- Holds one small solar panel on the sloping wall of a buoy; the panel must be changeable from outside.
- Datum: centre of the panel's back, x across, y up the slope. The panel is 145 x 268 x 16 mm.
- Panel: M4 thread in its back at (0, 45); a lead outlet, 30 x 24 and 7 deep, at (0, 82) to be left free.
- Wall: M4 studs at (0, -80) and (0, 17), held by nuts inside the hood. A saddle on these studs keeps the carrier 10.5 mm off the wall, which leaves room for a spanner behind it.
- Four edge clips grip panel and carrier together, 19 mm in all, and are held by M3 studs at (±58.7, -80) and (±58.7, 17).
- Worst load: a hand pulls the panel outward with 100 N, perhaps all at one clip.
- Spray and sun. 250 a year.

The points to be joined form two rows and one point above them, so the shape is two bars on a 12 mm spine, with an eye at its top for the panel's bolt. The clips' grip leaves 3 mm beside the 16 mm panel, which sets the thickness.

If one clip takes the full 100 N, its bar bends about the middle stud: 100 N near the panel's edge, 70 mm out, on a net 30 x 3 mm section gives 156 MPa, against a typical yield of 190 MPa for 5052-H32. The bars are therefore 34 mm wide at the middle and taper to 10 mm. They end 1 mm inside the panel's edges, so the clips bear on the panel.

The blank is laser-cut flat. Six holes take clinch studs, M4 in the middle and M3 under the clips, so no screw head stands up under the panel. Powder coating protects against spray, with the stud holes masked. The spine stops short of the lead outlet.

The part in FreeCAD (millimetres):

```python
"""Carrier. Two bars, widest at their studs, on a spine. A bolt through the spine's eye draws the panel's back onto them; a spanner reaches it, and the clips' nuts, from outside. z = 0 is the face towards the wall; the panel's back lies on z = 3."""

import math

import FreeCAD as App
import Part
from FreeCAD import Vector

CLEAR = {3: 3.4, 4: 4.5, 5: 5.5, 6: 6.6}
PANEL_W = 145
CLIP_Y = (-80, 17)
CLIP_PLAY = 0.2
CLIP_STUD_IN = 14
CARRIER_T = 3
CARRIER_BAR_W = 34
CARRIER_TIP_W = 10
SPINE_W = 12
LOCK_Y = 45
LOCK_EYE_D = 16
CLIP_X = PANEL_W / 2 + CLIP_PLAY
CLIP_STUDS = [(side * (CLIP_X - CLIP_STUD_IN), y) for y in CLIP_Y for side in (-1, 1)]


def hole(x, y, d):
    return Part.makeCylinder(d / 2, CARRIER_T + 2, Vector(x, y, -1))


# The spine runs from the middle of the lower bar into the eye
neck_y = LOCK_Y - math.sqrt((LOCK_EYE_D / 2) ** 2 - (SPINE_W / 2) ** 2)
neck_left = Vector(-SPINE_W / 2, neck_y, 0)
neck_right = Vector(SPINE_W / 2, neck_y, 0)
eye = Part.Arc(neck_right, Vector(0, LOCK_Y + LOCK_EYE_D / 2, 0), neck_left).toShape()
sides = Part.makePolygon([neck_left, Vector(-SPINE_W / 2, CLIP_Y[0], 0), Vector(SPINE_W / 2, CLIP_Y[0], 0), neck_right])
spine = Part.Face(Part.Wire([eye] + sides.Edges)).extrude(Vector(0, 0, CARRIER_T))

half = [(SPINE_W / 2, -CARRIER_BAR_W / 2), (PANEL_W / 2 - 1, -CARRIER_TIP_W / 2), (PANEL_W / 2 - 1, CARRIER_TIP_W / 2), (SPINE_W / 2, CARRIER_BAR_W / 2)]
outline = half + [(-x, -y) for x, y in half]
bars = []
for clip_y in CLIP_Y:
    points = [Vector(x, clip_y + y, 0) for x, y in outline]
    bars.append(Part.Face(Part.makePolygon(points + points[:1])).extrude(Vector(0, 0, CARRIER_T)))
carrier = spine.multiFuse(bars).removeSplitter()

holes = [hole(0, y, 4) for y in CLIP_Y]  # for clinch studs M4
holes.append(hole(0, LOCK_Y, CLEAR[4]))
holes += [hole(x, y, 3) for x, y in CLIP_STUDS]  # for clinch studs M3
carrier = carrier.cut(holes)

result = carrier
Part.show(result)
```
